A toy excavator's stick is built from two halves; this is the right one. Positions are (x, z) from its pivot on the boom, with x toward the bucket and widths from the seam.

The boom's fork is 18.4 mm wide, with a 7.8 mm tube across it. The stick cylinder's rod joins at (−25.5, 8.3); its eye is 6.4 mm thick. The bucket cylinder, 13.8 mm thick but necked to 6 mm at its pins, hangs at (44.5, 23.3) and lies 4 to 15 degrees below x. Both have 3.2 mm pins that reach out 7.5 mm and are pushed in by hand. Each pushes with up to 81 N.

A 4 mm rocker pin crosses at (72, 0), and a 3 mm bucket pin at (84, −2). Rockers and bucket ears run 8.8 mm out. The left half brings 2.4 mm ribbed pegs, 4 mm long, at (−12, 17), (24, 5) and (54, 2). A hose clip sits on the tail at x = −10, with a neck 6 mm long and 1.6 mm thick across the seam. 60,000 a year.

The width is set from outside: rockers pass at 8.8 mm, so the half is 8.4 mm deep there. The ring round the main pivot stands out to 9.0 mm, where it bears on the boom's fork. The fork then keeps the two halves from parting there, and three pegged sockets do the rest without a screw.

I injection mould it in ABS as an open shell with 1.6 mm walls, parted at the seam. Bosses inside lengthen the three bearings to between 4 and 4.6 mm. The holes taper slightly, so that their steel draws.

Cylinder pins click into round pockets through 2.8 mm slots. The tail's slot opens toward its cylinder, so a push drives the pin away from it, and only the weak return pull works against the snap. The bucket cylinder's slot opens upward, nearly square to its push. With the cylinder 15 degrees down, up to 21 N of that push (81 × sin 15°) still lifts the pins toward the opening, so the snap in each half must hold 11 N; I pull the first mouldings to check it.

That pocket stands on a raised stem, because the cylinder's axis lies about 11.6 mm above the stick's edge. Panel, bolt heads and vents are relief.

The part in FreeCAD (millimetres):

```python
"""Stick right."""

import math
import FreeCAD as App
import Part
from FreeCAD import Vector

WALL = 1.6
DRAFT = 1
RIB_DRAFT = 0.6
BORE_DRAFT = 0.55  # bearing holes, pin holes and the deep ends of sockets taper so that their steel draws
CLOSE = 0.15
EASE = 0.02
CRUSH = 0.2
LEAD = 0.3  # chamfer at the mouths of holes and sockets
RELIEF = 0.5
PEG_D, PEG_L = 2.4, 4
TUBE_D = 7.9
HALF, GAP = 8.4, 9.2  # half the width of boom and stick, and of the forks that they turn in
JOURNAL_HOLE = TUBE_D + 0.15
THRUST_D = 11.6
EYE_END = 4.4
CUP_D = 14
CUP_WALL = 1.6
CUP_BOSS = 6.4
CUP_SLOT = 2.8
TRUNNION_D = 3.2
BARREL_CUP, ROD_CUP = (7.3, 13), (4.4, 12.2)  # inner and outer face
STICK = [(-19.5, 26.5, 1), (-23.5, 15.5), (-18.5, 7.8), (-7, 3.5), (-7, -7, 6.5), (7, -7, 6.5), (7.2, 0), (10, -0.5), (14.5, -5.6), (87.6, -5.6, 3.5), (87.6, 1.2, 3.2), (71, 5.1), (36, 13.8)]
STICK_PANEL = [(-18.3, 24.3, 1), (-21.3, 15.8), (-17, 9.4), (-6, 5.4), (-2, 8), (6, 7), (15.4, -3.7), (63, -3.7, 1), (62.5, 5.2, 1), (56.5, 6.7), (53, 2.9), (39, 6.2), (36, 11.9)]
STICK_BOLTS, STICK_PEGS = [(-17, 21.8), (-19, 16.2), (7.3, 16.2), (37, 9.4), (42, -1.7), (55, 5.2), (18, -1.6)], [(-12, 17), (24, 5), (54, 2)]
STICK_VENTS = [(41.5 + 2.3 * k, 8.2 - 0.55 * k) for k in range(5)]
STICK_TAIL_PIN, BUCKET_RAM_PIN, BUCKET_RAM_STEM = (-25.5, 8.3), (44.5, 23.3), [(33.5, 13.4), (52.5, 8.7), (50.5, 23), (38.5, 25.5)]
STICK_CLIP = (-10, 24.35, -12.9)
STICK_CUPS = [(STICK_TAIL_PIN, ROD_CUP, 200), (BUCKET_RAM_PIN, BARREL_CUP, 90)]
CLIP_NECK = 6
ROCKER_PIN = (72, 0)
BUCKET_PIVOT = (84, -2)
SNAP_PIN_D = 4
BUCKET_PIN_D = 3
NECK_D = 6


def path(points, height=0):
    """Lines through (x, y), with an arc at each (x, y, radius)."""
    spots, edges, corners = [Vector(p[0], p[1], height) for p in points], [], []
    for k, (p, here) in enumerate(zip(points, spots)):
        if len(p) < 3:
            corners.append([here])
            continue
        back = (spots[k - 1] - here).normalize()
        on = (spots[(k + 1) % len(spots)] - here).normalize()
        half, middle = back.getAngle(on) / 2, (back + on).normalize()
        corners.append([here + back * (p[2] / math.tan(half)), here + middle * (p[2] * (1 / math.sin(half) - 1)), here + on * (p[2] / math.tan(half))])
    for k, corner in enumerate(corners):
        if len(corner) == 3:
            edges.append(Part.Arc(*corner).toShape())
        edges.append(Part.LineSegment(corner[-1], corners[(k + 1) % len(corners)][0]).toShape())
    return Part.Wire(edges)


def sense(points):
    return math.copysign(1, sum(a[0] * b[1] - a[1] * b[0] for a, b in zip(points, [*points[1:], points[0]])))


def inset(points, by):
    """The same outline, so much further in."""
    spots, way, out = [Vector(p[0], p[1], 0) for p in points], sense(points), []
    for k, (p, here) in enumerate(zip(points, spots)):
        come = (here - spots[k - 1]).normalize()
        go = (spots[(k + 1) % len(spots)] - here).normalize()
        bend = math.atan2(come.x * go.y - come.y * go.x, come.dot(go))
        along = (come + go).normalize()
        moved = here + Vector(-along.y, along.x, 0) * (way * by / math.cos(bend / 2))
        radius = p[2] - by * math.copysign(1, bend * way) if len(p) > 2 else 0
        out.append((moved.x, moved.y, radius) if radius > 0.45 else (moved.x, moved.y))
    return out


def placed(points, at, angle):
    """The outline turned about its origin and moved to its place."""
    c, s = math.cos(math.radians(angle)), math.sin(math.radians(angle))
    return [(at[0] + c * x - s * y, at[1] + s * x + c * y, *r) for x, y, *r in points]


def bar(at, length, width, angle=0, r=0):
    x, y = length / 2, width / 2
    corners = [(-x, -y), (x, -y), (x, y), (-x, y)]
    return placed([(*p, r) if r else p for p in corners], at, angle)


def block(points, start, end, lean=0):
    """The outline drawn out from start to end; its walls lean in by so many degrees on the way."""
    if not lean:
        return Part.Face(path(points, start)).extrude(Vector(0, 0, end - start))
    less = abs(end - start) * math.tan(math.radians(lean))
    return Part.makeLoft([path(points, start), path(inset(points, less), end)], True, True)


def round_body(profile, at, seam=0):
    """A profile of (radius, height) turned about the upright axis at a place, from the angle of its seam."""
    corners = [Vector(r, 0, h) for r, h in profile]
    solid = Part.Face(Part.makePolygon(corners + corners[:1])).revolve(Vector(0, 0, 0), Vector(0, 0, 1), 360)
    solid.rotate(Vector(0, 0, 0), Vector(0, 0, 1), seam)
    solid.translate(Vector(at[0], at[1], 0))
    return solid


def disc(at, d, start, end, lean=0, seam=0):
    less = abs(end - start) * math.tan(math.radians(lean))
    return round_body([(0, start), (d / 2, start), (d / 2 - less, end), (0, end)], at, seam)


def pad(body, *solids):
    return body.fuse(list(solids)).removeSplitter()


def pocket(body, *solids):
    return body.cut(list(solids)).removeSplitter()


def narrowing(length):
    """A cored hole has draft."""
    return abs(length) * math.tan(math.radians(BORE_DRAFT))


def hole(at, d, mouth, end, seam=0):
    way, less = math.copysign(1, end - mouth), narrowing(end - mouth)
    return round_body([(0, mouth), (d / 2 + LEAD, mouth), (d / 2, mouth + way * LEAD), (d / 2 - less, end), (0, end)], at, seam)


def hexagon(at, flats):
    radius = flats / math.sqrt(3)
    return [(at[0] + radius * math.cos(math.radians(a)), at[1] + radius * math.sin(math.radians(a))) for a in range(30, 390, 60)]


def lead_in(at, d):
    depth = LEAD + CRUSH
    return round_body([(0, 0), (d / 2 + LEAD, 0), (d / 2 - CRUSH, depth), (0, depth)], at)


def sockets_to(body, places, wall):
    """Six-sided, for pegs."""
    floor = PEG_L + 0.3
    body = pad(body, *[disc(p, PEG_D + 2.8, wall, 0, DRAFT) for p in places])
    body = pocket(body, *[block(hexagon(p, PEG_D + EASE), 0, floor) for p in places])
    body = pocket(body, *[lead_in(p, PEG_D) for p in places])
    return pocket(body, *[disc(p, PEG_D - CRUSH, floor, wall, BORE_DRAFT) for p in places])


def cup_slot(at, faces, toward):
    slot = [(0, -CUP_SLOT / 2), (3, -CUP_SLOT / 2), (8, -2.6), (8, 2.6), (3, CUP_SLOT / 2), (0, CUP_SLOT / 2)]
    return block(placed(slot, at, toward), 0, faces[1] - 1.8, RIB_DRAFT)


def cup(body, at, faces, toward, groove, stem=None, d=CUP_D):
    """A round pocket for a trunnion, shaped outside like a slotted screw head; the pin clicks in from the side given."""
    inner, outer = faces
    ceiling, boss_end = outer - 1.8, NECK_D / 2 + 0.5
    under = min(inner, HALF - 1.4) if stem else inner
    if stem:
        body = pad(body, block(stem, under, HALF, DRAFT))
    body = pad(body, disc(at, d, under, outer - 1, DRAFT))
    body = pad(body, disc(at, d - 0.3, outer - 1, outer, 35))
    body = pocket(body, block(bar(at, d, 1.1, groove), outer, outer - 0.6))
    body = pocket(body, disc(at, d - 2 * CUP_WALL, inner - 0.6, ceiling, DRAFT, toward))
    body = pad(body, disc(at, CUP_BOSS, ceiling, boss_end, DRAFT, toward))
    body = pocket(body, hole(at, TRUNNION_D - 2 * narrowing(boss_end) + CLOSE, boss_end, ceiling, toward))
    return pocket(body, cup_slot(at, faces, toward))


def bearing_eye(body):
    body = pad(body, disc((0, 0), THRUST_D + 0.8, HALF - WALL, EYE_END, DRAFT, -90))
    body = pad(body, disc((0, 0), THRUST_D + 0.6, HALF, GAP - 0.2))
    return pocket(body, hole((0, 0), JOURNAL_HOLE, GAP - 0.2, EYE_END))


def clip_notch(clip):
    return block(bar(clip, CLIP_NECK + 0.2, 5, clip[2]), 0, WALL / 2 + 0.1)


def stick_shell():
    shell = block(STICK, 0, HALF, RIB_DRAFT)
    shell = pocket(shell, block(inset(STICK, WALL), 0, HALF - WALL, RIB_DRAFT))
    shell = pocket(shell, clip_notch(STICK_CLIP))
    shell = pad(shell, block(STICK_PANEL, HALF, HALF + RELIEF, 20))
    shell = pad(shell, *[disc(p, 2.9, HALF, HALF + 1.1, 20) for p in STICK_BOLTS])
    shell = pocket(shell, *[block(bar(p, 1.1, 3, -13, 0.45), HALF, HALF - RELIEF) for p in STICK_VENTS])
    shell = cup(shell, *STICK_CUPS[0], 100)
    shell = cup(shell, *STICK_CUPS[1], 20, BUCKET_RAM_STEM)
    shell = bearing_eye(shell)
    shell = pad(shell, *[disc(at, d, HALF - WALL, EYE_END, DRAFT, -90) for at, d in ((ROCKER_PIN, 8.8), (BUCKET_PIVOT, 6.2))])
    for at, d in ((ROCKER_PIN, SNAP_PIN_D), (BUCKET_PIVOT, BUCKET_PIN_D)):
        shell = pocket(shell, hole(at, d + CLOSE + 2 * narrowing(HALF - EYE_END), HALF, EYE_END))
    return shell


def make_stick_right():
    shell = sockets_to(stick_shell(), STICK_PEGS, HALF - WALL)
    # drawn lying on its open side, then stood up so that its outer face looks along -y
    turn = App.Placement(Vector(0, 0, 0), App.Rotation(Vector(1, 0, 0), 90))
    return shell.transformed(turn.toMatrix())


result = make_stick_right()
Part.show(result)
```
